- Housing for a position switch on top of an air cylinder; 1,200 a year, oil mist, 24 V.
- Datum: height from the cylinder's axis, length forward from a clamp screw's axis.
- Cylinder: 28.6 mm outside; the housing sits on it.
- Clamp: a bracket's front edge presses down with about 140 N at height 26.3 mm, up to 6.85 mm forward. The 3.5 mm screw's tip reaches down to height 15 mm and should stop the housing sliding or turning.
- Circuit board: 17.4 × 8.2 × 0.8 mm, parts up to 2.6 mm tall, as near the cylinder as possible. It gets cast in liquid resin.
- Cable: 3.8 mm jacket, leaving forward at height 22.8 mm. No resin may run out there.
- Sheet-metal cover: U-shaped, 12.4 mm inside, from 7.15 to 27.15 mm forward, its inner top at height 26.3 mm.

A saddle, an open room and a ledge in one small insulating piece suit moulding. Glass-filled PBT stands oil and stays stiff under the clamp.

The body is 21.8 mm long and 12.3 mm wide at its foot, with 1° of draft, so the cover slips over it and leaves a thin gap for bonding. The walls are 1.3 mm at the rim. The bracket's edge lands on the rear end wall, so its 140 N goes straight down to the cylinder.

The board rests on a 0.6 mm ledge at height 16.5 mm, and the floor over the cylinder is only 1.2 mm thick. The room is open at the top for board and resin. A side pin cores the cable's hole at 3.9 mm. The jacket fills it, and the wall closes above it, so the resin can stand to the rim.

A low tail reaches back under the clamp. The screw's tip stands in its 3.8 mm hole and keys the housing in place.

CAD program (CadQuery, mm):

```python
"""Switch body."""

from math import radians, sqrt, tan
import cadquery as cq

IN = 25.4
TUBE_D = 1.125 * IN
SWITCH_TOP = 27.2
BRACKET_T = 0.91
RIM_Z = SWITCH_TOP - BRACKET_T
BAND_HOLE_D = 3.8
BODY_FROM, BODY_L, BODY_W, BODY_WALL, BODY_RIM_R, DRAFT = 5.35, 21.8, 12.3, 1.3, 0.6, 1
BODY_X = BODY_FROM + BODY_L / 2
BODY_FOOT_Z = sqrt((TUBE_D / 2) ** 2 - (BODY_W / 2) ** 2)
BODY_FLOOR_Z, BOARD_Z, LEDGE, ROOM_R = 15.5, 16.5, 0.6, 0.4
TAIL_END, TAIL_W, TAIL_TOP_Z = -4.5, 8, 16.2  # the band screw's tip stands in a hole of this tail and keys the switch
BOARD = (17.4, 8.2, 0.8)
CABLE_Z = 22.8
CABLE_HOLE_D = 3.9


def rounded_rect(length, width, radius):
    return cq.Sketch().rect(length, width).vertices().fillet(radius)


def make_switch_room():
    """The inside of the switch body, with a ledge for the board."""
    shrink = 2 * (BODY_WALL + (RIM_Z - BODY_FOOT_Z) * tan(radians(DRAFT)))
    upper, lower = (
        cq.Workplane("XY", origin=(BODY_X, 0, top))
        .placeSketch(rounded_rect(length, width, 2 * ROOM_R))
        .extrude(floor - top, taper=DRAFT)
        .faces("<Z")
        .edges()
        .fillet(ROOM_R)
        for top, floor, length, width in (
            (RIM_Z, BOARD_Z, BODY_L - shrink, BODY_W - shrink),
            (BOARD_Z, BODY_FLOOR_Z, BOARD[0] - 2 * LEDGE, BOARD[1] - 2 * LEDGE),
        )
    )
    return upper.union(lower)


room = make_switch_room()
tail = (
    cq.Workplane("XY", origin=((TAIL_END + BODY_X) / 2, 0, BODY_FOOT_Z))
    .placeSketch(rounded_rect(BODY_X - TAIL_END, TAIL_W, 1.5))
    .extrude(TAIL_TOP_Z - BODY_FOOT_Z, taper=DRAFT)
)
band_hole = cq.Workplane("XY").circle(BAND_HOLE_D / 2).extrude(RIM_Z)
saddle = cq.Workplane("YZ").circle(TUBE_D / 2).extrude(2 * BODY_L, both=True)
cable_hole = cq.Workplane("YZ", origin=(BODY_X, 0, CABLE_Z)).circle(CABLE_HOLE_D / 2).extrude(BODY_L)

body = (
    cq.Workplane("XY", origin=(BODY_X, 0, BODY_FOOT_Z))
    .rect(BODY_L, BODY_W)
    .extrude(RIM_Z - BODY_FOOT_Z, taper=DRAFT)
    .faces(">Z")
    .edges("|X")
    .fillet(BODY_RIM_R)
    .union(tail)
    .cut(band_hole)
    .cut(saddle)
    .cut(room)
    .cut(cable_hole)
)

result = body
```
